Where a robot's 50 mm cable conduit leaves the turret, it needs a fixed start, so that it runs out below the sweep of the arm. The turret offers a flat upright web with two M5 threads, one 36 mm above the other; measure from the lower one. Just above the upper thread's centre a groove 4 mm deep crosses the face, about 6 mm high there, and takes half of that thread's mouth. The conduit's axis begins 54 mm to the right, 21 mm up and 43 mm behind the web's face, and comes out toward the viewer, falling at 35 degrees, through an arch whose left edge is 18 mm right of the threads. That leaves 11 mm between conduit and arch. The hanging loop pulls with up to 50 N in any direction, all day, and the conduit must not chafe. We need 300 a year.

The conduit has to be held behind the web while the threads are in front, so the part is a flat foot with a tongue bent back through the arch. It is laser-cut from 4.76 mm S235 and bent once, which needs no tooling of its own.

The tongue lies against the conduit's left side and leaves about 6 mm to the arch. It is 34 mm wide and slopes at the same 35 degrees, so two cable ties can sit square to the conduit, one behind the other. Its end is cut square to the conduit, level with the conduit's start, and reaches 53 mm behind the web's face.

The bend is the weak section, 28.5 mm long. A sideways 50 N at the tip gives 50 × 53 / 108 = 25 MPa, which is low for this steel. The foot is 62 mm high, with two 5.5 mm holes. It bridges the groove at the upper thread, and rests on the web below and above it. Edges are deburred because the conduit moves against them, and the plate is powder-coated.

CAD program (build123d, mm):

```python
"""Conduit plate: x is up, y = 0 on the web's face and grows behind it, z is to the left; the lower thread is at (496, 0, 44).

The constants are in the robot's axes: x to the right, y behind, z up, with the lower thread at (-44, -106, 496).
"""

import math
from build123d import *

CLEAR = {3: 3.4, 4: 4.5, 5: 5.5, 6: 6.6, 8: 9, 10: 11, 12: 13.5}
WEB_Y = -106
CONDUIT_D, CONDUIT_AT, CONDUIT_FALL = 50, (10, -63, 517), 35  # the conduit starts behind the web, and runs down under the arm's sweep
BRACKET_X = -60
BRACKET_Z = (484, 546)
BRACKET_T = 4.76
BRACKET_SCREWS = [(-44, 496), (-44, 532)]
ANGLE_LEG = 34


def polar(radius, degrees, about=(0, 0)):
    return about[0] + radius * math.cos(math.radians(degrees)), about[1] + radius * math.sin(math.radians(degrees))


def outline(corners):
    """A face through corners (u, v) or (u, v, radius)."""
    with BuildSketch(mode=Mode.PRIVATE) as sketch:
        turning = sum(a[0] * b[1] - b[0] * a[1] for a, b in zip(corners, [*corners[1:], corners[0]]))
        Polygon(*[c[:2] for c in (corners if turning > 0 else corners[::-1])], align=None)
        for corner in corners:
            if len(corner) > 2:
                fillet(sketch.vertices().sort_by_distance((*corner[:2], 0))[0], corner[2])
    return sketch.face()


def prism(corners, plane, low, high, mode=Mode.ADD):
    extrude(plane.offset(low) * outline(corners), high - low, plane.z_dir, mode=mode)


def folded(line, thick, radius, plane, low, high):
    """A bent sheet: line is its outer face seen along the bends, the metal lies left of it."""
    corners = [Vector(p) for p in line]
    ways = [(b - a).normalized() for a, b in zip(corners, corners[1:])]
    left = [Vector(-w.Y, w.X) for w in ways]
    outer, inner = [line[0]], [tuple(corners[0] + left[0] * thick)[:2]]
    for corner, a, b, p, q in zip(corners[1:], ways, ways[1:], left, left[1:]):
        turns_left = a.cross(b).Z > 0
        shifted = corner + (p + q) * (thick / (1 + p.dot(q)))
        outer.append((corner.X, corner.Y, radius + thick * turns_left))
        inner.append((shifted.X, shifted.Y, radius + thick * (not turns_left)))
    prism([*outer, line[-1], tuple(corners[-1] + left[-1] * thick)[:2], *inner[::-1]], plane, low, high)


SIDE = Plane.XZ  # sketches in x and z; its normal is -y
END = Plane.YZ  # sketches in y and z; its normal is +x


def cut_out(plane, spots, size, reach=30):
    """Laser-cut holes: size is a diameter, or (along the plane's x, along its y, corner radius)."""
    with BuildSketch(plane.offset(-reach), mode=Mode.PRIVATE) as holes:
        with Locations(*spots):
            if not isinstance(size, tuple):
                Circle(size / 2)
            elif 2 * size[2] < min(size[:2]):
                RectangleRounded(*size)
            else:
                SlotOverall(max(size[:2]), min(size[:2]), rotation=90 * (size[1] > size[0]))
    extrude(holes.sketch, 2 * reach, plane.z_dir, mode=Mode.SUBTRACT)


BRACKET_BEND = 6
OUTLET_SIDE = CONDUIT_D / 2 - CONDUIT_AT[0]
OUTLET_LINE = [(-BRACKET_T, -BRACKET_X), (-BRACKET_T, OUTLET_SIDE), (BRACKET_BEND + 1, OUTLET_SIDE)]

(low, high), start = BRACKET_Z, (CONDUIT_AT[2], CONDUIT_AT[1] - WEB_Y)
upper, lower = (polar(ANGLE_LEG / 2, side - CONDUIT_FALL, start) for side in (0, 180))
slope = math.tan(math.radians(CONDUIT_FALL))
root = upper[0] - (upper[1] - BRACKET_BEND - 1) * slope
with BuildPart() as plate:
    folded(OUTLET_LINE, BRACKET_T, BRACKET_BEND, END, low, root)
    prism([(low, -BRACKET_X), (low, OUTLET_SIDE + BRACKET_T + BRACKET_BEND + 2), (high, OUTLET_SIDE + BRACKET_T + BRACKET_BEND + 2, 3), (high, -BRACKET_X, 4)], SIDE, 0, BRACKET_T)
    prism([(low, BRACKET_BEND + 1), (root, BRACKET_BEND + 1), (*upper, 2), (*lower, 2), (low, lower[1] - (lower[0] - low) / slope)], Plane.XY, OUTLET_SIDE, OUTLET_SIDE + BRACKET_T)
    cut_out(SIDE, [(z, -x) for x, z in BRACKET_SCREWS], CLEAR[5], 8)

result = plate.part
```
